A 5.5 kW servomotor stands upright on a robot's turret and drives a gear below. This part carries the motor and should help to cool it. Heights are from the turret's pad.

- Pad: four M12 threads on a 250 mm circle, on the diagonals. A guide ring, 95.6 mm across, stands 4 mm proud in the middle.
- Motor: its face must be at 80 mm, as the pinion's length is fixed. Flange 180 mm square with corners cut to 226 mm across, spigot 114.3 mm and 4 mm high, four M12 on a 200 mm circle, on the diagonals.
- The pinion's 55 mm sleeve runs down through the middle. A bearing below the teeth holds the pinion's lower end and centres the motor before the stool's screws are tightened, so the guide ring must not force it aside. A 55 × 72 × 8 seal round it keeps grease below; the seal's lower side lies 20 mm under the motor's face.

The motor weighs 27 kg. At its 88 N·m peak the teeth push the pinion sideways with 2.6 kN. The hall is dusty and indoors. One per robot, 400 robots a year.

Cooling and shape both point to a casting: A356 aluminium, sand-cast upright with one core, and ordered as T6 from the foundry. It conducts heat far better than iron.

The body is a 164 mm square block with four fins on each side, 16 in all. They stand upright, so warm air rises between them and dust finds few ledges. Each is 14.5 mm thick at the root and thins outward, for the heat and for pouring.

Four corner posts join the two screw circles. The motor's screws enter 24 mm deep M12 threads; the stool's own screws pass through the full 80 mm outside the motor's cut corners, so they can be undone with the motor in place, and both lift off together.

The core hollows the middle and leaves a roof under the motor. There the lathe cuts the 114.3 mm recess, 5 mm deep, and the 72 mm seal seat below it. The 96 mm recess underneath fits loosely over the guide ring.

The model, in FreeCAD:

```python
"""Motor stool."""

import math
import FreeCAD as App
import Part
from FreeCAD import Vector

DRAFT, LEAD_IN = 1.5, 1
PITCH = {12: 1.75}  # ISO 261
CLEARANCE = {12: 13.5}  # ISO 273
DRILL_POINT = 140

# bolts: thread, count, circle, start angle
SERVO_BOLTS, SERVO_SPIGOT, SERVO_SEAL_D = (12, 4, 200, 45), 114.3, 72
SPIGOT_H = 4
SEAL_FLOOR = 20
STOOL_H = 80
STOOL_W = 210
STOOL_BOLTS, PILOT_D = (12, 4, 250, 45), 96

ORIGIN, Z = Vector(0, 0, 0), Vector(0, 0, 1)


def polar(r, angle, about=(0, 0)):
    return (about[0] + r * math.cos(math.radians(angle)), about[1] + r * math.sin(math.radians(angle)))


def spots(bolts):
    m, count, circle, start = bolts
    return [polar(circle / 2, start + 360 * k / count) for k in range(count)]


def belt(wheels):
    """The way anticlockwise round wheels (x, y, r): each wheel, where its arc starts, the arc's angle, and the straight after it."""
    pairs = [(a, b, math.dist(a[:2], b[:2])) for a, b in zip(wheels, wheels[1:] + wheels[:1])]
    ends = [math.degrees(math.atan2(b[1] - a[1], b[0] - a[0]) - math.acos((a[2] - b[2]) / gap)) for a, b, gap in pairs]
    return [(a, start, (end - start) % 360, math.sqrt(gap ** 2 - (a[2] - b[2]) ** 2))
            for (a, b, gap), start, end in zip(pairs, ends[-1:] + ends, ends)]


def oblong(x0, x1, y0, y1, r):
    return [(x0 + r, y0 + r, r), (x1 - r, y0 + r, r), (x1 - r, y1 - r, r), (x0 + r, y1 - r, r)]


def slab(wheels, z0, z1, parting):
    """A cast plate from z0 to z1 whose outline at parting is a belt round the wheels; it leans in from there."""
    flank = [(-abs(z - parting) * math.tan(math.radians(DRAFT)), z) for z in (z0, parting, z1)]
    faces = []
    for (x, y, r), start, sweep, run in belt(wheels):
        points = [Vector(*polar(r + lean, start, (x, y)), z) for lean, z in flank]
        straight = Vector(*polar(run, start + sweep + 90), 0)
        for a, b in zip(points, points[1:]):
            line = Part.LineSegment(a, b).toShape()
            faces.append(line.revolve(Vector(x, y, 0), Z, sweep))
            faces.append(line.rotated(Vector(x, y, 0), Z, sweep).extrude(straight))
    rims = [[e for f in faces for e in f.Edges if abs(e.CenterOfMass.z - z) < 1e-4] for z in (z0, z1)]
    faces += [Part.Face(Part.Wire(Part.sortEdges(rim)[0])) for rim in rims]
    shell = Part.Shell(faces)
    shell.sewShape()
    return Part.Solid(shell)


def half_section(profile):
    """The face on XZ inside points (r, z), or (r, z, corner radius)."""
    points = [Vector(p[0], 0, p[1]) for p in profile]
    edges, ends = [], []
    for k, p in enumerate(profile):
        here = points[k]
        if len(p) == 2:
            ends.append((here, here))
            continue
        radius = p[2]
        a = (points[k - 1] - here).normalize()
        b = (points[(k + 1) % len(points)] - here).normalize()
        half = a.getAngle(b) / 2
        inward = (a + b).normalize()
        reach = radius / math.tan(half)
        first, last = here + a * reach, here + b * reach
        middle = here + inward * (radius / math.sin(half) - radius)
        edges.append(Part.Arc(first, middle, last).toShape())
        ends.append((first, last))
    for (_, a), (b, _) in zip(ends, ends[1:] + ends[:1]):
        edges.append(Part.LineSegment(a, b).toShape())
    return Part.Face(Part.Wire(Part.sortEdges(edges)[0]))


def spun(profile):
    return half_section(profile).revolve(ORIGIN, Z, 360)


def seat(z, d, depth, way=1):
    """A round pocket with a lead-in; way is 1 if it opens upwards, -1 if downwards."""
    r = d / 2
    profile = [(0, -depth), (r, -depth), (r, -LEAD_IN), (r + LEAD_IN + 0.5, 0.5), (0, 0.5)]
    return spun([(x, z + way * h) for x, h in profile])


def point_length(d, angle=DRILL_POINT):
    return d / 2 / math.tan(math.radians(angle / 2))


def tapped(z, m, thread):
    """A tapped hole down from z, with its pilot drill's point."""
    d, depth = round(m - PITCH[m], 1), thread + 3 * PITCH[m]
    return spun([(0, z - depth - point_length(d)), (d / 2, z - depth), (d / 2, z - thread),
                 (m / 2, z - thread), (m / 2, z + 0.5), (0, z + 0.5)])


def stool_skin():
    """The finned stool under the waist motor, which leads its heat away."""
    body = slab(oblong(-82, 82, -82, 82, 14), 0, STOOL_H, STOOL_H / 2)
    side = [slab([(*spots(STOOL_BOLTS)[0], 16), (*spots(SERVO_BOLTS)[0], 18)], 0, STOOL_H, STOOL_H / 2)]
    side += [slab([(72, y, 8), (STOOL_W / 2 - 7, y, 6)], 0, STOOL_H, STOOL_H / 2) for y in range(-42, 43, 28)]
    return body.multiFuse([s.rotated(ORIGIN, Z, turn) for turn in (0, 90, 180, 270) for s in side]).removeSplitter()


def stool_core():
    return spun([(0, -35), (45, -35), (46, 10), (64, 20, 6), (65, STOOL_H / 2), (64, STOOL_H - 30, 6),
                 (31, STOOL_H - 30), (29, STOOL_H + 35), (0, STOOL_H + 35)])


stool = stool_skin().cut(stool_core())

STOOL_SEATS = [seat(0, PILOT_D, SPIGOT_H + 1, way=-1),
               seat(STOOL_H - SPIGOT_H - 1, SERVO_SEAL_D, SEAL_FLOOR - SPIGOT_H - 1),
               seat(STOOL_H, SERVO_SPIGOT, SPIGOT_H + 1)]
STOOL_HOLES = [tapped(STOOL_H, SERVO_BOLTS[0], 24).translated(Vector(x, y, 0)) for x, y in spots(SERVO_BOLTS)]
STOOL_HOLES += [Part.makeCylinder(CLEARANCE[STOOL_BOLTS[0]] / 2, STOOL_H + 2, Vector(x, y, -1)) for x, y in spots(STOOL_BOLTS)]

for tool in STOOL_SEATS + STOOL_HOLES:
    stool = stool.cut(tool)

result = stool.removeSplitter()
Part.show(result)
```
